A toilet's vacuum breaker lets air into the rinse line when the water stops. We need the top that closes its upright ABS housing, 40,000 a year, never to be opened again.

Taking the housing's mouth as datum, in mm: the bore is 22.6 across there and hardly narrower just below; the outside is 26. In it stands a rubber poppet, a disc nearly 13 across with guide fins out to 21.4. When it rests, its upper face is 8 below the mouth. The water must be able to lift it by 4, and it must then shut the air's way out. At rest, air has to enter through a hole about as large as the 8.1 bore below the poppet.

The water is for drinking and flows off freely below, so the pressure is slight.

As the housing is ABS and stays shut for good, I make the cap in ABS too and join it with solvent cement, which needs no screws or ring.

It is a shallow cup that hangs 4 into the bore. Its flat underside is then 4 above the resting poppet, which gives the wanted lift, and it is also the face that the poppet shuts against. The vent in the middle is 8 across, nearly the area of the bore below, and the disc covers it with nearly 2 to spare even when off centre.

The cup is 22.5 across at the top and 22.3 at its lower edge, so it centres itself and leaves a thin gap for cement. A flange, 26 across and 2 thick, sets the depth and ends flush with the housing.

Hollowing the top keeps floor and wall to 2 to 2.5 mm, so the moulding sinks little and the sealing face stays flat.

The model, in CadQuery:

```python
"""Breaker cap."""

import cadquery as cq

BREAKER_BORE, BREAKER_D = 22, 26
BREAKER_SEAT = 54
BREAKER_TOP = 70
POPPET_H, POPPET_LIFT = 8, 4


def turned(*points):
    """Revolves the outline (radius, z) about Z."""
    return cq.Workplane("XZ").polyline(points).close().revolve(360, (0, 0), (0, 1))


def make_breaker_cap():
    r, low = BREAKER_BORE / 2, BREAKER_SEAT + POPPET_H + POPPET_LIFT - BREAKER_TOP
    return turned(
        (4, low),
        (r + 0.15, low),
        (r + 0.25, 0),
        (BREAKER_D / 2, 0),
        (BREAKER_D / 2, 2),
        (r - 2, 2),
        (r - 2.2, low + 2.5),
        (4, low + 2.5),
    )


result = make_breaker_cap()
```
